On its idle side, a tilting camera cradle runs on an 8 mm axle in a ball bearing (19 mm outside, 6 mm wide) that lies flush in the outer face of a side arm. The axle floats in the bearing, and its end stands 0.5 mm proud of that face, with an M4 thread 8.5 mm deep.

Please close this end. If something knocks the arm outward, it must not slip off the axle, and dust should not fall straight into the bearing. The cap turns with the axle and must not rub in normal use. It may be touched by hands and straps. One per camera mount, 60 a year, outdoors in dry weather.

This is a thick washer with a job: it sits on the axle's end and overlaps the bearing. The axle stands 0.5 mm proud, so the cap's flat inner face runs that far from the arm and rubs on nothing. A knock can move the arm by 0.5 mm before the cap stops it.

The diameter of 18 mm covers nearly the whole bearing, yet stays inside the arm's 19 mm seat. If the two ever meet, the cap touches the bearing's rings and does not scrape the arm.

It is 3 mm thick, so a stock M4 × 10 screw reaches 7 mm into the 8.5 mm thread. The hole is 4.5 mm, and the outer edge has a 1 mm chamfer for hands and straps.

Turned from 6061-T6 bar, drilled and parted off, it takes one short lathe cycle.

The model, in FreeCAD:

```python
"""Axle cap."""

import FreeCAD as App
import Part
from FreeCAD import Vector

CLEAR = {2: 2.4, 2.5: 2.9, 3: 3.4, 4: 4.5, 6: 6.6}

cap = Part.makeCylinder(9, 3)
rim = [e for e in cap.Edges if e.CenterOfMass.z > 2.99]
cap = cap.makeChamfer(1, rim)
cap = cap.cut(Part.makeCylinder(CLEAR[4] / 2, 5, Vector(0, 0, -1)))

result = cap
Part.show(result)
```
